This shaft carries a gear at one end of a small water pump and a sloped drive plate at the other. Positions y run from the motor's face into the pump.

- Turns at 3,500 rpm and passes 4.2 N·m from gear to plate.
- Motor-side support: 608 bearing, 8 mm bore, 7 mm wide, from y = −7 to 0.
- Gear: 12.5 mm bore from y = 8 to 15.5. On its motor side is a 17 mm pocket with flats 15 mm apart, from y = 5.5 to 8.
- Rubber lip seal for 12 mm, y = 17 to 24; needle bearing for 12 mm, y = 24 to 34, running directly on the shaft.
- Plate: bore narrows from 12 mm at y = 35 to 10 mm at y = 37.5, then runs straight to y = 47.
- The shaft enters seal and needle bearing from the motor side, gear already on.
- 100,000 a year.

Needles run straight on the shaft, so it needs a hard skin over a tough core: 16MnCr5, turned, case-hardened to 60 HRC and ground between the centre holes at both ends.

The diameters fall from the collar toward the plate, so the gear slides on from that end. Its seat is ground to 12.53 mm for a press fit in the 12.5 mm bore. A 16.9 mm collar stops the gear, and two flats 14.9 mm apart, only on the collar's last 2.5 mm, key it. The collar ends 1.5 mm short of the motor's face.

The 12 mm journal has no flats, because the seal's lip runs there. The end is 10.03 mm, pressed into the plate. The cone between them seats the plate and also opens the lip as the shaft is pushed in. At 10 mm the torque gives 16 × 4,200 / (π × 10³) = 21 MPa of shear. Short reliefs at the 8 mm tip and the gear seat let the grinding wheel run out.

CAD program (CadQuery, mm):

```python
"""Shaft; its z is the brief's y, with z = 0 on the motor's face."""

import cadquery as cq

LEAD = 0.4  # chamfer of the collar's edge toward the motor
PRESS = 0.03  # by which a ground seat is larger than the bore that is pressed on it
GEAR_Y = 5.5
GEAR_T = 10
COLLAR_D, COLLAR_FLATS, POCKET_H, SEAT_D, SLIP = 17, 15, 2.5, 12.5, 0.1  # the gear is pressed on its seat, and a pocket takes the collar's flats
TIP_D, TIP_Y, COLLAR_Y = 8, -7.3, 1.5  # the tip runs in a 608 bearing of the motor's end shield
CENTRE_D, CENTRE_DEPTH, CENTRE_MOUTH = 2.5, 5, 4.2
JOURNAL_D, JOURNAL_END, END_D, KNURL, SHAFT_END = 12, 35, 10, (37.5, 41), 47  # no knurl is cut: KNURL[0] is where the cone ends and the plain press seat begins
SHOULDER_Y, SEAT_END = GEAR_Y + POCKET_H, GEAR_Y + GEAR_T
SHAFT = [(TIP_D - 0.6, TIP_Y), (TIP_D, TIP_Y + 1), (TIP_D, COLLAR_Y), (COLLAR_D - SLIP - 2 * LEAD, COLLAR_Y), (COLLAR_D - SLIP, COLLAR_Y + LEAD), (COLLAR_D - SLIP, SHOULDER_Y),
         (SEAT_D + PRESS, SHOULDER_Y), (SEAT_D + PRESS, SEAT_END - 0.7), (JOURNAL_D, SEAT_END), (JOURNAL_D, JOURNAL_END),
         (END_D + PRESS, KNURL[0]), (END_D + PRESS, SHAFT_END - 1), (END_D - 0.6, SHAFT_END)]
RELIEFS = [(TIP_D - 0.5, COLLAR_Y - 1, COLLAR_Y), (SEAT_D - 0.4, SHOULDER_Y, SHOULDER_Y + 1)]  # for the grinding wheel


def turned(outline, grooves=()):
    """A body of revolution about z."""
    points = [(0, outline[0][1]), *[(d / 2, z) for d, z in outline], (0, outline[-1][1])]
    body = cq.Workplane("XZ").polyline(points).close().revolve(360, (0, 0, 0), (0, 1, 0))
    for d, start, end in grooves:
        ring = cq.Workplane("XY", origin=(0, 0, start)).circle(d / 2 + 10).circle(d / 2).extrude(end - start)
        body = body.cut(ring)
    return body


flats = (
    cq.Workplane("XY", origin=(0, 0, GEAR_Y))
    .rarray(1, COLLAR_FLATS - SLIP + 4, 1, 2)
    .box(COLLAR_D, 4, POCKET_H, centered=(True, True, False))
)

shaft = turned(SHAFT, RELIEFS).cut(flats)
for end in ("<Z", ">Z"):
    shaft = (
        shaft.faces(end)
        .workplane(origin=(0, 0, 0))
        .cskHole(CENTRE_D, CENTRE_MOUTH, 60, depth=CENTRE_DEPTH)
    )

result = shaft
```
